Over the circuit board of a robot joint, this part shields a 56 mm optical code disc, carries an angle sensor on its underside and holds the wires that rise on the joint's axis. Measured from that axis, it rests on four M3 standoffs at 49 mm radius and 45°, 135°, 225° and 315°; the sensor takes two M2x4 screws from above, 8 mm apart at 18.5 mm radius and 180°, in threads 3 mm deep; a bought wire grommet needs a 9 mm hole in the centre; a motor plug at 39 mm radius and 31.5° needs a space of 11 mm radially by 13.5 mm; and a solenoid rises past the part from 42.5 mm radius outward at 90°. Sockets beyond 32 mm radius must stay within reach from above, the enclosure is dry, and 4,500 are made a year.

Everything here lies in one plane, so the part is a flat blank, laser-cut from 5052-H32 sheet and tumbled to take the burr off near the wires.

A disc of 31 mm radius covers the code disc by 3 mm all round. Four arms, 7 mm wide, run out to the standoffs and leave the solenoid and the sockets open between them. Corners of 3 mm radius join arms and disc.

The plug's space cuts into the flank of the 45° arm and leaves at least 4.7 mm of its width.

The sheet is 1.2 mm thick. An M2x4 screw then reaches 2.8 mm into the sensor and does not touch the bottom of its 3 mm thread. The standoff holes are 3.4 mm and the sensor's 2.4 mm, so the sensor can be shifted a little before it is tightened.

CAD program (CadQuery, mm):

```python
"""Large cover plate."""

from math import cos, hypot, radians, sin
import cadquery as cq

post_r = 49
posts = (45, 135, 225, 315)  # angle of each cap screw
magnet_d, sensor_angle, cover_r = 30, 180, 31  # encoders
socket = (39, 31.5)  # J5
CAP_RECESS = 7
COVER_T = 1.2
SENSOR_SCREWS = 8
TIE_MOUNT_D = 9
PLUG_ROOM = (11, 13.5)
CLEAR = {2: 2.2, 3: 3.4}
sensor_r = magnet_d / 2 + 1.5


def polar(r, angle):
    return (r * cos(radians(angle)), r * sin(radians(angle)))


def on_rim(edge):
    """The corners where the arms leave the round plate."""
    c = edge.Center()
    return abs(hypot(c.x, c.y) - cover_r) < 0.01 and abs(c.y) > 0.01


plate = cq.Workplane("XY").circle(cover_r).extrude(COVER_T)
for a in posts:
    arm = (
        cq.Workplane("XY")
        .center(*polar(post_r / 2, a))
        .slot2D(post_r + CAP_RECESS, CAP_RECESS, a)
        .extrude(COVER_T)
    )
    plate = plate.union(arm)
plate = plate.edges("|Z").filter(on_rim).fillet(3)

plug_room = (
    cq.Workplane("XY")
    .box(*PLUG_ROOM, COVER_T, centered=(True, True, False))
    .edges("|Z")
    .fillet(1)
    .translate((socket[0], 0, 0))
    .rotate((0, 0, 0), (0, 0, 1), socket[1])
)

sensor_x, sensor_y = polar(sensor_r + 2, sensor_angle)
sensor_screws = [(sensor_x, sensor_y + y) for y in (-SENSOR_SCREWS / 2, SENSOR_SCREWS / 2)]

result = (
    plate.cut(plug_room)
    .pushPoints([(0, 0)])
    .circle(TIE_MOUNT_D / 2)
    .cutThruAll()
    .pushPoints([polar(post_r, a) for a in posts])
    .circle(CLEAR[3] / 2)
    .cutThruAll()
    .pushPoints(sensor_screws)
    .circle((CLEAR[2] + 0.2) / 2)
    .cutThruAll()
)
```
